- Gun turret for the roof of a push-along toy. One figure stands in it: 20 mm across, with a hole in the foot for a 3 mm peg.
- Datum: centre of the flat ring it turns on, 47 to 53 mm across, at z 0.
- A round socket, 16 mm across at its lower end, runs through the roof from z 0 to z -12.
- Figures pass beneath, with their heads at z -15.
- It may rise to z 32, and nothing may swing more than 80 mm from the axis.
- A child turns it endlessly with a finger and it must stay where it is aimed. It pulls off and pushes back by hand, many times.
- A 50 N hand may press on it from above.
- The roof is ABS.
- 100,000 a year, from moulds without side slides.

Gripping and bearing are kept apart. The 52 mm skirt stands on the ring and takes a hand from above. A stiff cross inside the socket stops the turret rocking. Four springy legs only have to grip.

Each leg is 1.1 mm thick and 5.4 mm wide, and 0.3 mm too far out for the socket. Over 11.5 mm of length that presses with about 0.8 N. Four legs, with a friction of 0.3 at 8 mm radius, hold about 8 N mm, enough for an aim and easy for a finger. A small bead under each leg's pad hooks below the socket. The legs end at z -14.4, just above the figures' heads.

It is one ABS injection moulding, parted through the two cannon, with windows in the floor so that the beads draw straight. The tub is 25 mm across at its floor. The cannon reach 60 mm forward, inside the swing limit.

CAD program (CadQuery, mm):

```python
"""Turret. The origin lies on its race. A figure stands in the open tub, between two cannon."""

import math
import cadquery as cq


def tan(degrees):
    return math.tan(math.radians(degrees))


WALL = 1.5
DRAFT, RIB_DRAFT = 1.0, 0.6
CORNER = 1.2
PLAY = 0.3  # of the legs' roots and the cross in the socket, on the diameter
FOOT_PEG_D, FOOT_PEG_H = 3, 2.5  # for the figures' feet
TIGHT, PAD_L = 0.3, 2.5  # each leg is drawn unbent, its pad this far into the socket's wall
HOOK, HOOK_L, HOOK_GAP = 0.4, 2.2, 0.2
COLLAR_H = 12
TURRET_R, TURRET_TOP_R, TURRET_H, TURRET_WAIST, TUB_R = 26, 18, 17, 4.5, 12.5
TURRET_PEG_D, TURRET_LEG_T, TURRET_LEG_W, SPIGOT_T = 16, 1.1, 5.4, 1.3
TURRET_PAD_LAND = 1  # spreads the wear
CANNON_Y, POD_W, POD_L, POD_H = 18.5, 11, 33, 12
SLEEVE_D, SLEEVE_TO, CANNON_D, CANNON_TO = 8, 48, 4.4, 60


def both(half):
    """A whole outline from its left half."""
    return [*half, *((x, -y) for x, y in reversed(half))]


def box(x0, x1, y, width):
    """Gives the outline of a box about y, moved in by inset."""
    def outline(inset):
        half = width / 2 - inset
        return [(x0 + inset, y - half), (x1 - inset, y - half), (x1 - inset, y + half), (x0 + inset, y + half)]
    return outline


def cross(arm, width):
    """Gives the outline of a cross, moved in by inset."""
    def outline(inset):
        end, half = arm - inset, width / 2 - inset
        return both([(end, half), (half, half), (half, end), (-half, end), (-half, half), (-end, half)])
    return outline


def tapered(outline, z0, z1, lean, inset=0, at=None, radius=0):
    """A block whose wall leans in as it rises. The outline holds at the height at, or else at z0."""
    at = z0 if at is None else at
    ends = []
    for z in (z0, z1):
        points = outline(inset + (z - at) * tan(lean))
        wire = cq.Wire.makePolygon([cq.Vector(x, y, z) for x, y in points], close=True)
        ends.append(wire.fillet2D(radius, wire.Vertices()) if radius else wire)
    return cq.Workplane(obj=cq.Solid.makeLoft(ends, True))


def post(z0, z1, d, draft=DRAFT):
    """A round post or hole, d across at z0, that narrows toward z1."""
    ends = {z0: d / 2, z1: d / 2 - abs(z1 - z0) * tan(draft)}
    low, high = sorted(ends)
    return cq.Workplane(obj=cq.Solid.makeCone(ends[low], ends[high], high - low, cq.Vector(0, 0, low)))


def turned(points):
    """A section in XZ, revolved about Z."""
    return cq.Workplane("XZ").polyline(points).close().revolve(360, (0, 0, 0), (0, 1, 0))


def split_peg(d, length, top, land=0):
    """Section of the legs for a socket of that diameter and length. Each runs free down to a pad that presses in the socket's end, and has a bead beyond it."""
    root, pad, neck = (d - PLAY) / 2, d / 2 + TIGHT, -length - HOOK_GAP
    return [(0, top), (0, neck - HOOK_L), (pad - 0.7, neck - HOOK_L), (pad + HOOK, neck - HOOK - 0.2), (pad + HOOK, neck - HOOK / 2), (pad, neck),
            (pad, land - length), (root + 0.1, PAD_L - length), (root, 0), (root, top)]


def turret_form(depth):
    """The turret with its two cannon housings: its outside at depth 0, the room under it at depth 1."""
    wall, under = WALL * depth, 3 if not depth else -DRAFT
    cone = (TURRET_R - TURRET_TOP_R) / (TURRET_H - TURRET_WAIST)
    waist, top = TURRET_R - wall * 1.2, TURRET_TOP_R - wall * (1.2 - cone)
    form = turned([(0, 0), (waist - TURRET_WAIST * tan(under), 0), (waist, TURRET_WAIST), (top, TURRET_H - wall), (0, TURRET_H - wall)])
    for side in (1, -1):
        pod = box(0, POD_L, side * CANNON_Y, POD_W)
        housing = tapered(pod, TURRET_WAIST, POD_H - wall, 5, wall, radius=2 - wall)
        if not depth:
            housing = housing.edges(">Z").fillet(CORNER)
        housing = housing.union(tapered(pod, TURRET_WAIST, 0, -under, wall, radius=2 - wall))
        form = form.union(housing)
    return form.cut(post(WALL - wall, TURRET_H, 2 * (TUB_R + wall), -DRAFT))


def leg_cross(top):
    """The drafted cross from which the turret's four legs are cut."""
    return tapered(cross(TURRET_PEG_D / 2 + 2.2, TURRET_LEG_W), top, -COLLAR_H - HOOK_L - 1, -DRAFT, at=0)


turret = turret_form(0).edges(">Z").fillet(CORNER)
sleeve, tube = SLEEVE_D / 2, CANNON_D / 2
for side in (1, -1):
    cannon = (
        cq.Workplane("XY", origin=(0, side * CANNON_Y, TURRET_WAIST))
        .polyline([(POD_L - 2, 0), (CANNON_TO, 0), (CANNON_TO, tube + 0.5), (CANNON_TO - 0.5, tube + 0.9), (CANNON_TO - 1.6, tube + 0.9), (CANNON_TO - 2.2, tube),
                   (SLEEVE_TO + 2, tube), (SLEEVE_TO, sleeve), (POD_L - 2, sleeve)])
        .close()
        .revolve(360, (0, 0, 0), (1, 0, 0))
    )
    core = box(POD_L + 0.5, SLEEVE_TO - 1, side * CANNON_Y, 2 * (tube - 0.3))
    turret = turret.union(cannon).cut(tapered(core, 0, TURRET_WAIST + tube - 0.4, DRAFT))
turret = turret.cut(turret_form(1))
turret = turret.union(post(WALL, WALL + FOOT_PEG_H, FOOT_PEG_D))

# Four springy legs, each with a bead under a window in the floor
inside = cq.Workplane("XY", origin=(0, 0, -2 * COLLAR_H)).circle((TURRET_PEG_D - PLAY) / 2).extrude(2 * COLLAR_H + TURRET_H)
turret = turret.cut(leg_cross(WALL + 0.5).cut(inside))
legs = (
    turned(split_peg(TURRET_PEG_D, COLLAR_H, 0.5, TURRET_PAD_LAND))
    .cut(post(0.5, -COLLAR_H - HOOK_L - 1, TURRET_PEG_D - PLAY - 2 * TURRET_LEG_T, -RIB_DRAFT))
    .intersect(leg_cross(0.5))
)
turret = turret.union(legs)

# A stiff cross between the legs bears in the collar when the cannon are pushed down
spigot = (
    tapered(cross(TURRET_PEG_D, SPIGOT_T), 0.5, -COLLAR_H, -RIB_DRAFT, at=0)
    .intersect(post(0.5, -COLLAR_H, TURRET_PEG_D - PLAY, RIB_DRAFT))
    .rotate((0, 0, 0), (0, 0, 1), 45)
)
turret = turret.union(spigot)

result = turret
```
